The robot walks on school tables and must neither slip nor scratch them. What goes under its foot?

- The foot's underside is a flat metal plate inside a plastic rim 2 mm thick. The rim's outer corners, in mm outward and forward of the ankle, are (-14.8, 58), (27.2, 58), (38.7, 48), (38.7, -34), (29, -44), (-16.6, -44), (-26.3, -34) and (-26.3, 48).
- The rim hangs 1.2 mm below the plate and must stay off the table.
- Screw heads up to 1.65 mm high stand on the plate and must not touch the table. Four, 4 mm across, are on a 14 mm circle round the ankle. Four more, 3.8 mm across, are at (-12, 40), (24, 40), (-10, -35) and (22, -35).
- The whole robot, 1.7 kg, may stand on one foot. The wider the support, the better it balances.
- Left and right feet are mirror images.
- 10,000 a year.

Grip and a soft contact call for rubber, and a flat shape can be die-cut from adhesive-backed sheet with a cheap steel-rule tool.

The thickness is 2 mm. That puts the rim 0.8 mm and the tallest screw heads 0.35 mm above the table. The load barely squeezes it: 16.7 N over some 5,300 mm² is about 3 kPa.

For balance the outline follows the rim as closely as it can, 2.4 mm inside its outer edge, which leaves 0.4 mm to the rim's inner face. The pad is about 60 x 97 mm, with 3 mm corner radii.

One 20 mm hole clears all four heads round the ankle, which reach 18 mm across. Four holes of 5.5 mm clear the others, with 0.85 mm all round for sticking it on by hand.

The other foot takes the same shape turned over. One die serves both, with the sheet fed adhesive side up for half of the pads.

The part in CadQuery (millimetres):

```python
"""Sole pad, as it lies under the left foot: X runs outward and Y backward from the ankle, Z up from the middle of the thickness."""

import cadquery as cq

PAD_T = 2
FOOT_RIM = [(-14.8, -58), (27.2, -58), (38.7, -48), (38.7, 34), (29, 44), (-16.6, 44), (-26.3, 34), (-26.3, -48)]
FOOT_SCREWS = [(-12, -40), (24, -40), (-10, 35), (22, 35)]
SOLE_INSET, SOLE_CORNER, PAD_HOLE, PAD_CENTRE_HOLE = 2.4, 3, 5.5, 20


result = (
    cq.Workplane("XY")
    .polyline(FOOT_RIM)
    .close()
    .offset2D(-SOLE_INSET)
    .extrude(PAD_T / 2, both=True)
    .edges("|Z")
    .fillet(SOLE_CORNER)
    .faces(">Z")
    .workplane(origin=(0, 0, 0))
    .hole(PAD_CENTRE_HOLE)
    .pushPoints(FOOT_SCREWS)
    .hole(PAD_HOLE)
)
```
